A bench-top robot stands on an aluminium table plate 9.53 mm thick, 592 mm wide and 590 mm deep, and people lean on its side edges. Design the piece that stiffens one side edge from below; two are needed a year. Measured from the upright axis on which the robot turns, midway between the plate's sides and 300 mm behind its front edge, the side edge lies 296 mm out, the two leg faces at that side lie 246 mm to the front and 236 mm to the rear, and a decorative groove 0.3 mm deep crosses the top 143 mm to the rear. Cable plugs pass under the edge, which leaves 20 mm below the plate. The top must stay flush.

The edge needs depth under it, but the plugs allow only 20 mm. A 12.7 mm square bar of 6061-T6 leaves 7 mm free. Its second moment, 12.7⁴ / 12 = 2,170 mm⁴, compares with 2,600 mm⁴ for the outermost 36 mm of the plate, so that strip becomes about 1.8 times as stiff along the bar.

The bar is 345 mm long and lies between the legs without touching them. Stock bar already has the right section, so it is only sawn, drilled and tapped. Three M4 countersunk screws come down through the plate and keep the top flush; they bite 6.5 mm. Two of them stand 10 mm either side of the groove, and the third is near the front end. The threads go right through, so there are no blind holes to tap.

The model, in CadQuery:

```python
"""Table rail. Stiffens the table's side edge."""

import cadquery as cq

TABLE_T = 9.53
TABLE_SEAM_Y = 143
RAIL_X, RAIL_Y, RAIL_SIDE = 278, (-180, 165), 12.7

RAIL_SCREW_D = 4
RAIL_SCREWS = [(RAIL_X, y) for y in (-166, TABLE_SEAM_Y - 10, TABLE_SEAM_Y + 10)]

rail = (
    cq.Workplane("XY", origin=(RAIL_X, RAIL_Y[0], -TABLE_T - RAIL_SIDE))
    .box(RAIL_SIDE, RAIL_Y[1] - RAIL_Y[0], RAIL_SIDE, centered=(True, False, False))
    .faces(">Z")
    .workplane(origin=(0, 0, 0))
    .pushPoints(RAIL_SCREWS)
    .hole(RAIL_SCREW_D)
)

result = rail
```
